Design the end cap of a robot joint's motor, 400 a year. Measure from its back face and the motor's axis, with x to the right, y up and angles counter-clockwise from x, all as seen from the motor. It closes a housing 85 mm outside with a 69.06 mm bore, under eight M4 screws on a 77 mm circle, evenly spaced from 0°. It carries the rotor's rear bearing, 17 × 26 × 5 mm, which starts 2 mm inside the back face and must float against a wave washer of 22 × 25.5 mm that pushes with 30 N. On the back sit a brake magnet, with M2.5 screws at (±10, 26), and a circuit board on M2.5 spacers at (±28.5, 0) and (0, −28.5). The brake loads its magnet sideways with 53 N. Three motor leads come out 30 mm from the axis at 300°. A 28 mm flange turns 0.5 mm behind the back face.

Everything here is concentric, so the disc is turned from 6061, with the bearing seat and the spigot cut in one clamping. That keeps the rotor central in its stator.

The plate is 85 mm across and only 4 mm thick. A spigot of 69.02 mm, 1.2 mm high, centres it in the housing. A 30 mm boss brings the height at the middle to 6.8 mm, enough for a bearing seat 5.8 mm long. The seat is 26.02 mm, so the outer ring can slide. A 1 mm lip with a 23 mm bore backs the wave washer, and the back stays flat for the flange that turns behind it.

The five M2.5 threads go right through plate and spigot, 5.2 mm, about two diameters, which is ample for the brake's 53 N. Eight 4.5 mm holes pass the M4 screws. A 7 mm slot, open at the rim, lets the leads out, so they needn't be threaded through a hole.

The model, in FreeCAD:

```python
"""Large bearing disc, the motor's end cap. Its back face lies at z = -75 and the motor above it; z = 0 is the joint's seam."""

import math
import FreeCAD as App
import Part
from FreeCAD import Vector

gear_r = 42.5
gear_z = (-25, -32)
gear_circle = 38.5
gear_screw = (4, 60)
gear_angles = range(0, 360, 45)
stator = (21, 34.5, 30.5)
lead_r = 30
wall_z = gear_z[1] - 6.5  # the stator's seat
end_z = wall_z - stator[2] - 2  # the motor housing's end
back_z = end_z - 4  # the bearing disc's back
FLOAT = 0.01
ROTOR_BEARING = (8.5, 13, 5)
LIP_R = 11.5
MAGNET_FEET = [(10, 26), (-10, 26)]
BOARD_SCREWS, LEAD_ANGLE, LEAD_SLOT = [(28.5, 0), (-28.5, 0), (0, -28.5)], 300, 7


def polar(r, angle, *z):
    return (r * math.cos(math.radians(angle)), r * math.sin(math.radians(angle)), *z)


def chamfered(corners):
    """An outline in which each corner with a third number is broken by that much."""
    out = []
    for before, corner, after in zip([corners[-1], *corners], corners, [*corners[1:], corners[0]]):
        for other in (before, after) if len(corner) == 3 else (None,):
            share = corner[2] / math.dist(corner[:2], other[:2]) if other else 0
            out.append(tuple(c + (o - c) * share for c, o in zip(corner[:2], other or corner)))
    return out


def turned(corners):
    """A turned piece from the corners (radius, z, chamfer) of its half section."""
    points = [Vector(r, 0, z) for r, z in chamfered(corners)]
    profile = Part.Face(Part.makePolygon(points + points[:1]))
    return profile.revolve(Vector(0, 0, 0), UP, 360)


UP = Vector(0, 0, 1)
CLEAR = {2: 2.4, 2.5: 2.9, 3: 3.4, 4: 4.5, 5: 5.5, 6: 6.6, 8: 9}

spigot, boss, seat = end_z + 1.2, end_z + 2.8, ROTOR_BEARING[1] + FLOAT
disc = turned([
    (seat, boss, 0.3), (15, boss, 0.3), (15, spigot),
    (stator[1] + 0.01, spigot, 0.3), (stator[1] + 0.01, end_z),
    (gear_r, end_z, 0.3), (gear_r, back_z, 0.3),
    (LIP_R, back_z), (LIP_R, back_z + 1), (seat, back_z + 1),
])

# threads at their major diameter
holes = [Part.makeCylinder(CLEAR[gear_screw[0]] / 2, 4, Vector(*polar(gear_circle, a, back_z)), UP) for a in gear_angles]
holes += [Part.makeCylinder(2.5 / 2, 6.2, Vector(*at, back_z), UP) for at in BOARD_SCREWS + MAGNET_FEET]
disc = disc.cut(holes)

# way for the motor's leads
inner, outer, half = lead_r - 1, gear_r + 10, LEAD_SLOT / 2
a, b = Vector(inner, half, back_z), Vector(inner, -half, back_z)
c, d = Vector(outer, -half, back_z), Vector(outer, half, back_z)
outline = Part.Wire([
    Part.Arc(a, Vector(inner - half, 0, back_z), b).toShape(),
    Part.LineSegment(b, c).toShape(),
    Part.LineSegment(c, d).toShape(),
    Part.LineSegment(d, a).toShape(),
])
slot = Part.Face(outline).extrude(Vector(0, 0, 6))
slot.rotate(Vector(0, 0, 0), UP, LEAD_ANGLE)

result = disc.cut(slot).removeSplitter()
Part.show(result)
```
